Inside a spin dryer's hollow spindle, a shaft swings the retainer that keeps the wafers in the rotor. An air actuator behind the spindle drives it. Distances run backward along the axis from the front face of the retainer's crank.

- 0 to 10: crank with a bore of 12, clamped by one M5 set screw.
- 10 to 19: plain plastic bush, bore 12.05 before it is pressed into the rotor's disc, 0.06 tight.
- 20 to 135: spindle bore of 13, then 16 as far as 247. No contact allowed.
- 261 to 275: the actuator's hub, a blind bore of 12 with a flat 4.02 from the axis. The flat faces the same way as the set screw.
- The shaft goes in from the rear, after rotor and crank are in place, and must come out again.
- It turns 141.5° within the spindle, with 2 N m.
- At 1,000 rpm the retainer pulls on the crank like 0.29 kg at 106 mm.
- The front end stands in pure water and nitrogen at 60 °C.
- 12 a year.

Since the shaft is pushed in from behind through spindle, bush and crank, it has one diameter all along: 11.96, ground, which runs in the bush with about 0.03 play and clears the spindle's narrow bore by 0.5 all round. Pressing closes the bush's bore by about as much as it is tight, from 12.05 to 11.99. The shaft is 316L bright bar, 274 long, as its front end stands in the wet bowl. Both ends are chamfered to find their bores.

The shaft ends 1 short of the bottom of the hub's blind bore. At 275 long it would end exactly on the bottom, which leaves nothing for tolerances, and could hold the actuator off its seat.

Two flats are milled on the same side. The one under the crank's set screw is 8 long and about 1 deep. The screw's burr stays below the round there, so the shaft can be drawn back through the bush without scoring it. The one at the rear is 14 long, with 13 of it in the hub. It lies 4 from the axis, and fits the hub's flat, which carries the torque.

The 2 N m twists the 256 between crank and hub by about 0.2°, or 0.4 mm at the retainer's bar.

At speed the crank pulls with 0.29 x 0.106 x 105² = 340 N, some 10 in front of the bush's middle. That is 3.4 N m, or 20 MPa.

The model, in build123d:

```python
"""Retainer shaft, along x. The front face of the retainer's crank lies at x = -100, backward is -x, and both flats face +z."""

from build123d import *

PX = (1, 0, 0)
UP = (0, 0, 1)
CUT = Mode.SUBTRACT
STANDING = (Align.CENTER, Align.CENTER, Align.MIN)
LEAD_IN = 0.5


def span(middle, size):
    return middle - size / 2, middle + size / 2


SPINDLE_BEARINGS = (-184, -282)
B6208 = (40, 80, 18, 52.8)
HOUSING_END = SPINDLE_BEARINGS[1] - B6208[2]
PULLEY_L = 35
CAP_X = (HOUSING_END - PULLEY_L - 25, HOUSING_END - PULLEY_L)
RETAINER_SPAN = 200
CRANK_T = 10
RETAINER_SHAFT_D = 12
SHAFT_END = CAP_X[0] - 14  # 1 short of the bottom of the hub's blind bore


def facing(origin, way, across=None):
    """A place whose z points along way, and whose x points along across."""
    return Location(Plane(origin=origin, x_dir=across, z_dir=way))


def block(x, y, z, mode=Mode.ADD):
    with Locations((min(x), min(y), min(z))):
        Box(abs(x[1] - x[0]), abs(y[1] - y[0]), abs(z[1] - z[0]), align=Align.MIN, mode=mode)


def rod(d, length, way=UP, *starts, mode=Mode.ADD):
    with Locations(*[facing(start, way) for start in starts or [(0, 0, 0)]]):
        Cylinder(d / 2, length, align=STANDING, mode=mode)


with BuildPart() as shaft:
    rod(RETAINER_SHAFT_D - 0.04, -RETAINER_SPAN / 2 - SHAFT_END, PX, (SHAFT_END, 0, 0))
    chamfer(shaft.edges().filter_by(GeomType.CIRCLE), LEAD_IN)
    block(span(-(RETAINER_SPAN + CRANK_T) / 2, 8), span(0, 12), (5, 7), CUT)
    block((SHAFT_END, CAP_X[0]), span(0, 12), (4, 7), CUT)

result = shaft.part
```
